A vertical power strip for 19-inch cabinets needs a piece that closes the far end of its housing and fixes that end to the cabinet.

- Housing end: a 45 × 45 mm channel. Two ports for 2.9 mm tapping screws lie 19.4 mm either side of the centre line, 22.5 mm in front of the housing's back.
- Cabinet: two M6 cage nuts, 31.75 mm apart across the strip and centred on it, 13 ± 3 mm beyond the housing's end.
- A stud head stands 0.6 mm proud of the housing's back and must not touch the cabinet.
- Loads: 50 N toward the aisle when a plug is pulled, 13 N of weight along the strip, and a steady 25 N outward from a foam pad in the housing, centred 6 mm behind its front.
- It must be earthed through its screws.
- Dry room; 10,000 a year.

One L of 1.5 mm DC01 steel does both jobs. At 10,000 a year it is stamped in a die and powder coated, with the seats under the screws' toothed washers left bare for earthing.

The upright leg covers the whole 45 mm end. It runs 1 mm past the housing's back, so the stud head clears the cabinet by 0.4 mm. The 22 mm ear has slots of 13 × 6.6 mm, in which an M6 screw can move 3.5 mm either way. The outer two are 31.75 mm apart; a third lies between them.

The worst case is a screw at the slot's outer end: 50 N × 15.75 mm = 788 N·mm. The bend carries this over its full 45 mm width, so the stress is 47 MPa, against a yield of 140 MPa. Across the slots only 25.2 mm of width is left, but the lever is shorter there and the stress lower. The foam pad presses on the leg 16.5 mm in front of its screws: 25 N × 16.5 mm = 413 N·mm. The two screw holes leave 38.6 mm of width, so the stress there is 28 MPa.

The slots start 4 mm from the bend, more than two thicknesses, so bending does not distort them. The ear's corners are rounded to 1.5 mm.

The model, in OpenSCAD:

```openscad
/*
End bracket.

The leg's outer face is x = 0, so the housing ends at x = 1.5 and the ear points to -x.
The housing's front is z = 0 and its back z = -45; its centre line is y = 0.
*/

$fn = 96;

SIDE = 45;
PORT_Y = 19.4;
SHEET = 1.5;
SHEET_R = 1;
EAR = 22;
EAR_R = 1.5;
EAR_BACK = SIDE + 1; // the ears hold the body, and the head of the earth stud, off the rack
SLOT_L = 13;
SLOT_W = 6.6;
SLOT_X = 11.5;
SLOT_PITCH = 31.75 / 2;
SCREW_HOLE = 3.2;

ear_z = SHEET - EAR_BACK;
eps = 0.01;

// The bent sheet, seen from the side: x across, z up.
module profile() {
    bend_r = SHEET_R + SHEET;
    bend_z = ear_z + SHEET_R;

    translate([0, bend_z]) square([SHEET, -bend_z]);
    translate([-EAR, -EAR_BACK]) square([EAR - SHEET_R, SHEET]);
    translate([-SHEET_R, bend_z])
        intersection() {
            difference() {
                circle(bend_r);
                circle(SHEET_R);
            }
            translate([0, -bend_r]) square(bend_r);
        }
}

// What a fillet takes off a corner at the origin, with the sheet towards -x and -y.
module corner(r) {
    translate([-r, -r])
        difference() {
            square(r + eps);
            circle(r);
        }
}

module bracket() {
    difference() {
        rotate([90, 0, 0])
            linear_extrude(SIDE, center = true)
                profile();

        for (side = [0, 1])
            mirror([0, side, 0]) {
                translate([-EAR, SIDE / 2, -EAR_BACK - eps])
                    linear_extrude(SHEET + 2 * eps)
                        mirror([1, 0]) corner(EAR_R);
                translate([-eps, SIDE / 2, 0])
                    rotate([90, 0, 90])
                        linear_extrude(SHEET + 2 * eps)
                            corner(SHEET / 2);
            }
    }
}

module slots() {
    for (i = [-1, 0, 1])
        translate([-SLOT_X, i * SLOT_PITCH, -EAR_BACK - eps])
            linear_extrude(SHEET + 2 * eps)
                hull()
                    for (end = [-1, 1])
                        translate([end * (SLOT_L - SLOT_W) / 2, 0])
                            circle(d = SLOT_W);
}

module screw_holes() {
    for (y = [-PORT_Y, PORT_Y])
        translate([-eps, y, -SIDE / 2])
            rotate([0, 90, 0])
                cylinder(d = SCREW_HOLE, h = SHEET + 2 * eps);
}

difference() {
    bracket();
    slots();
    screw_holes();
}
```
